People pull a pool robot in by its cable, with up to 150 N, and the plug must not feel it. Design a clamp in two halves for the 8 mm jacket; the cable rises along the axis. Zero is the top of the plug's socket on the motor box.

The plug's ears lie there, 3 mm thick, under two 3.5 x 32 mm screws, 21 mm to either side. Its tail ends at 13 mm. The shell's floor has its upper face at 20 mm, with a hatch: a 29.4 mm circle with a slot 11 mm wide through both screws. Plug and clamp must lift out through it together, and the hatch should be shut in use.

A coil spring, 10.6 mm outside, starts at 33 mm; its 1 mm wire leg, 9 mm long, points sideways there and must be caught. A cover lies 44 mm up. Robots need 20,000 clamps a year, so 40,000 halves.

The pull should go into the motor box, so the clamp stands on the plug's ears, under the plug's own screws. Each screw then takes 75 N, and the plug's joint none.

Both halves are alike: each has a screw post on one side and a clear hole on the other, so two of them, turned about, screw together across the cable. One mould makes both. It parts where the halves meet and needs no slide. ABS is enough here.

The jaw is 17.5 mm long, with four teeth that bite 0.5 mm into the jacket. Their steep sides face down, against an upward pull. Half-round legs, 8.4 mm across, carry the jaw on the ears and pass through the hatch's slot. A flange 2.5 mm thick lies on the shell's floor and covers the hatch; all below it is narrower than the opening, so everything lifts out upward. At the top a round seat takes the coil, and a small bore across it catches the leg.

The part in build123d (millimetres):

```python
"""Cable holder. One of two like halves. Two screws draw their teeth into the cable's jacket; they stand on the plug's ears, under its screws, so a pull on the cable
goes past the plug into the motor box. Their flange shuts the shell's hatch.

Heights count from the sole of the robot's tracks; the top of the plug's socket, the brief's zero, lies at z = 183."""

import math
from build123d import *

WALL = 2.5
DRAFT = 1
FINE_DRAFT = 0.6
PILOT = {2.9: 2.3, 3.5: 2.8, 4.2: 3.3}  # cored holes for thread-forming screws, ISO 7049
CLEAR = {2.9: 3.2, 3: 3.4, 3.5: 3.9, 4: 4.4, 4.2: 4.6}
BOSS = {2.9: 6, 3.5: 7.2, 4.2: 8.4}
COVER_SEAT = 203
CABLE_D = 8
COIL_WIRE = 1
COIL_R = 4.8
COIL_FOOT = 216
COIL_LEG = 9
HOLDER_SCREW_X, HOLDER_SCREW_Z, HOLDER_WEB, HOLDER_JAW, HOLDER_TOP, HOLDER_BITE = 11.4, 210.5, 3, (197, 214.5), 219, 0.5
PLUG_HOLE_D, PLUG_EAR_W, PLUG_EAR_T = 29.4, 10, 3
SOCKET_TOP = 183
PLUG_SCREW_X = 21
SIDES = (-1, 1)
FAR = 600


def lean(length, angle=DRAFT):
    return abs(length) * math.tan(math.radians(angle))


def mirrored(half):
    """A symmetric outline from its right half."""
    return [*half, *[(-x, y) for x, y in half[::-1] if x]]


def brick(x, y, z, mode=Mode.ADD):
    """A plain block between two values on each axis."""
    corner = [min(x), min(y), min(z)]
    add(Solid.make_box(max(x) - corner[0], max(y) - corner[1], max(z) - corner[2], Plane(tuple(corner), (1, 0, 0), (0, 0, 1))), mode=mode)


def post(root, tip, d, draft=FINE_DRAFT, mode=Mode.ADD):
    """A round boss, d across at its tip and thicker toward its root."""
    way = Vector(tip) - Vector(root)
    at = Plane(root, z_dir=way)
    add(Solid.make_cone(d / 2 + lean(way.length, draft), d / 2, way.length, at) if draft else Solid.make_cylinder(d / 2, way.length, at), mode=mode)


def hole(mouth, floor, d, draft=0):
    """A cored hole, d across at its floor."""
    post(mouth, floor, d, draft, Mode.SUBTRACT)


def pilot(mouth, floor, screw):
    """A drafted hole in which that screw forms its thread."""
    hole(mouth, floor, PILOT[screw] + 0.1 - 2 * lean(math.dist(mouth, floor), 0.55), 0.55)


def pad(at, w, h, length, r=0, draft=FINE_DRAFT, mode=Mode.ADD):
    """A block w x h on a plane (or at a point, lying flat) that narrows by its draft along its length."""
    plane, less = at if isinstance(at, Plane) else Plane(at, (1, 0, 0), (0, 0, 1)), lean(length, draft)
    with BuildSketch(plane) as root:
        RectangleRounded(w, h, r) if r else Rectangle(w, h)
    with BuildSketch(plane.offset(length)) as tip:
        RectangleRounded(w - 2 * less, h - 2 * less, max(r - less, 0.2)) if r else Rectangle(w - 2 * less, h - 2 * less)
    add(Solid.make_loft([root.sketch.wire(), tip.sketch.wire()], ruled=True), mode=mode)


def turned(points, centre=(0, 0), mode=Mode.ADD):
    """A section (radius, z) revolved about an upright axis; a third number rounds that corner."""
    with BuildSketch(Plane.XZ) as section:
        Polygon(*[p[:2] for p in points], align=None)
        for r, z, radius in (p for p in points if len(p) == 3):
            fillet(section.vertices().sort_by_distance((r, z, 0))[0], radius)
    add(Pos(*centre) * Solid.revolve(section.sketch.face(), 360, Axis.Z), mode=mode)


def shrunk(points, by):
    """A polygon with each side moved inward."""
    turn = math.copysign(1, sum(a[0] * b[1] - b[0] * a[1] for a, b in zip(points, [*points[1:], points[0]])))
    out = []
    for i, p in enumerate(points):
        u, v = (Vector(p) - Vector(points[i - 1])).normalized(), (Vector(points[(i + 1) % len(points)]) - Vector(p)).normalized()
        step = Vector(-u.Y - v.Y, u.X + v.X) * (turn * by / (1 + u.dot(v)))
        out.append((p[0] + step.X, p[1] + step.Y))
    return out


def prism(points, plane, start, end, draft=0, mode=Mode.ADD):
    """A polygon on a plane, drawn from start to end along its normal, narrowing by its draft."""
    ends = [(points, start), (shrunk(points, lean(end - start, draft)), end)]
    rims = [Wire.make_polygon([plane.from_local_coords((x, y, at)) for x, y in outline]) for outline, at in ends]
    if draft:
        a, b = ([plane.from_local_coords((x, y, at)) for x, y in outline] for outline, at in ends)
        walls = [Face(Wire.make_polygon([a[i - 1], a[i], b[i], b[i - 1]])) for i in range(len(a))]
        solid = Solid(Shell([*walls, *map(Face, rims)])).fix()
    else:
        solid = Solid.extrude(Face(rims[0]), plane.z_dir * (end - start))
    add(solid, mode=mode)


def drafted_across(low, high):
    """Drafts the top and the underside of what is drawn along y."""
    pad(Plane((0, 0, (low + high) / 2), (1, 0, 0), (0, 1, 0)), FAR, high - low, PLUG_HOLE_D, mode=Mode.INTERSECT)


foot, top, (low, high), bore = SOCKET_TOP + PLUG_EAR_T, COVER_SEAT + WALL, HOLDER_JAW, CABLE_D / 2
socket, across = COIL_R + COIL_WIRE / 2 + 0.15, HOLDER_SCREW_X + BOSS[3.5] / 2
with BuildPart() as holder:
    with BuildSketch(Plane.XY.offset(COVER_SEAT)):
        Circle(PLUG_HOLE_D / 2 + 0.6)
        SlotCenterToCenter(2 * PLUG_SCREW_X, PLUG_EAR_W + 3)
    extrude(amount=WALL)
    drafted_across(COVER_SEAT, top)
    for side in SIDES:
        post((side * PLUG_SCREW_X, 0, foot), (side * PLUG_SCREW_X, 0, top), BOSS[3.5] + 1.2, 0)
        hole((side * PLUG_SCREW_X, 0, foot), (side * PLUG_SCREW_X, 0, top), CLEAR[3.5])
    drafted_across(foot, top)
    web = [(9, low + 0.5), (15.5, foot + 3.5), (PLUG_SCREW_X - 3, foot + 3.5), (PLUG_SCREW_X - 3, top - 1), (across, top - 1), (across, high)]
    prism(mirrored(web), Plane.XZ, 0, -HOLDER_WEB)
    with BuildPart():
        turned([(0, low), (bore + WALL, low), (bore + WALL, high - 1.5), (socket + 2.2, high), (socket + 2.2, HOLDER_TOP), (0, HOLDER_TOP)])
        drafted_across(low, HOLDER_TOP)
    post((-HOLDER_SCREW_X, 0, HOLDER_SCREW_Z), (-HOLDER_SCREW_X, 10.5, HOLDER_SCREW_Z), BOSS[3.5] - 0.3)
    pilot((-HOLDER_SCREW_X, 0, HOLDER_SCREW_Z), (-HOLDER_SCREW_X, 10.5, HOLDER_SCREW_Z), 3.5)
    hole((HOLDER_SCREW_X, 0, HOLDER_SCREW_Z), (HOLDER_SCREW_X, HOLDER_WEB, HOLDER_SCREW_Z), CLEAR[3.5])
    teeth = [(r, low + 2 + 3.5 * k + h) for k in range(4) for r, h in ((bore, 0), (bore - HOLDER_BITE, 0.2), (bore - HOLDER_BITE, 0.8), (bore, 2))]
    turned([(0, low), (bore, low), *teeth, (bore, high), (socket, high + 0.3), (socket, HOLDER_TOP), (0, HOLDER_TOP)], mode=Mode.SUBTRACT)
    hole((COIL_R, 0, COIL_FOOT), (COIL_R, COIL_LEG, COIL_FOOT), COIL_WIRE + 0.4)
    brick((-FAR, FAR), (-FAR, 0), (0, FAR), Mode.SUBTRACT)

result = holder.part
```
